We need an upright stiffener behind the front wall of a slope mower's chassis, one on each side of the implement motor. The wall is 6 mm steel and carries the implement coupling.

Datum: the coupling's axis and the wall's inner face. Two horizontal steel ribs, 52 mm deep, lie against the wall. The lower one's top is 117 mm below the axis, and the upper one's underside is 159 mm above it. The motor is 190 mm in diameter. Each stiffener's middle plane stands 103 mm beside the axis. The moving axle carriage comes as near as 67 mm to the wall.

When the mower catches a post, the coupling twists the wall about a vertical line with 3.7 kN m. Over 206 mm that is 18 kN on each stiffener, at the height of the axis. Rain and dirt get in. 80 a year.

The stiffener works as a beam between the two ribs. With 18 kN at the axis it sees 18 x 117 x 159 / 276 = 1.21 kN m.

A plain rectangle, 276 x 52 x 6 mm, is enough, because the wall works with it as a flange. With a 100 mm strip of wall the section modulus at the free edge is about 5,400 mm3, which gives some 220 MPa. That calls for S355 rather than mild steel.

The 52 mm depth matches the ribs, so both ends can be welded along their full length, and it leaves 15 mm to the carriage. The 6 mm thickness leaves 5 mm to the motor.

It is laser-cut without holes or bends, welded to wall and ribs, and powder-coated with them.

The part in CadQuery (millimetres):

```python
"""Wall web.

x runs to the rear from the axle and z up from the floor: the wall's inner face lies at x = -419 and the coupling's axis at z = 370.
y = 0 is the stiffener's own middle plane, which stands 103 beside that axis.
"""

import cadquery as cq

TUB_FRONT = -425
TUB_FOOT = 245
FRONT_T = 6
DECK_Z = 535
RIB_DEPTH = 52
WALL_RIB_T = 6
FRONT_IN = TUB_FRONT + FRONT_T


def make_wall_web():
    z0 = TUB_FOOT + 2 + WALL_RIB_T
    z1 = DECK_Z - WALL_RIB_T
    return (
        cq.Workplane("XY", origin=(FRONT_IN, 0, z0))
        .box(RIB_DEPTH, WALL_RIB_T, z1 - z0, centered=(False, True, False))
    )


result = make_wall_web()
```
